A bicycle frame needs two of these tubes, one each side of the rear wheel, 40,000 a year. Each links the bottom bracket shell to a rear dropout.

Datum is the shoulder on the dropout, 19 mm in diameter, where the tube butts. A plug 10 mm long stands out from that shoulder and will be cast to suit the bore you choose. The other end goes into a socket of 19.15 mm bore and 18 mm depth, whose floor is 349.2 mm from the datum. Both ends will be torch brazed; a 15 mm hole in the socket's floor opens into the shell.

Through the chain, the rider's leg presses the right-hand tube lengthwise with up to 1.6 kN, and there is some sideways bending. Expect rain and salt. The shop can't taper tube.

The tube is 19 mm outside to suit the socket and runs parallel for its full 349.2 mm, since tapering isn't available. S355 steel brazes well and comes in this size as stock. It rusts in rain and salt, so the frame is painted after brazing. Paint doesn't reach the bore, and spray can get in by the 3 mm hole described below, so cavity wax must be sprayed in through that hole once the paint is dry. A 1 mm wall gives 56.5 mm², so 1.6 kN makes 28 MPa in compression; the rest of the 355 MPa yield is there for the bending.

Square saw cuts are enough at both ends, because one butts on a shoulder and the other on a socket floor.

The plug closes the dropout end, but the other end stays open to the shell, so heated air can escape during brazing. A 3 mm hole through one wall near the plug lets flux be rinsed out afterwards. It sits 30 mm from the dropout end, 20 mm beyond the end of the plug, so the braze doesn't reach it. The same tube serves left and right.

The part in OpenSCAD (millimetres):

```openscad
// Chainstay. The datum, the dropout's shoulder, is at z = 66; z runs from there toward the bottom bracket shell.
// The vent is on the -x side, which faces down on the bicycle.

$fn = 96;

WHEEL_R = 336;
DROP = 60;
REAR_CENTRE = 455;
VENT = 3;
CHAINSTAY = [19, 1];
SHELL_FLOOR = 26;
STAY_SPREAD = 16;
STAY_APEX = [-20, 65, -5];
CHAINSTAY_CONE = [24, 66];
PLUG = 10;
BRACKET = [0, 0, WHEEL_R - DROP];
REAR = [REAR_CENTRE, 0, WHEEL_R];
APEX = REAR + STAY_APEX;
CHAINSTAY_ROOT = BRACKET + [0, STAY_SPREAD, 0];
CHAINSTAY_RUN = norm(APEX - CHAINSTAY_ROOT);

size = CHAINSTAY;
start = CHAINSTAY_CONE[1];
end = CHAINSTAY_RUN - SHELL_FLOOR;

module vent() {
    translate([0, 0, start + 3 * PLUG])
        rotate([0, -90, 0])
            cylinder(h = size[0], d = VENT);
}

difference() {
    translate([0, 0, start])
        linear_extrude(end - start)
            difference() {
                circle(r = size[0] / 2);
                circle(r = size[0] / 2 - size[1]);
            }
    vent();
}
```
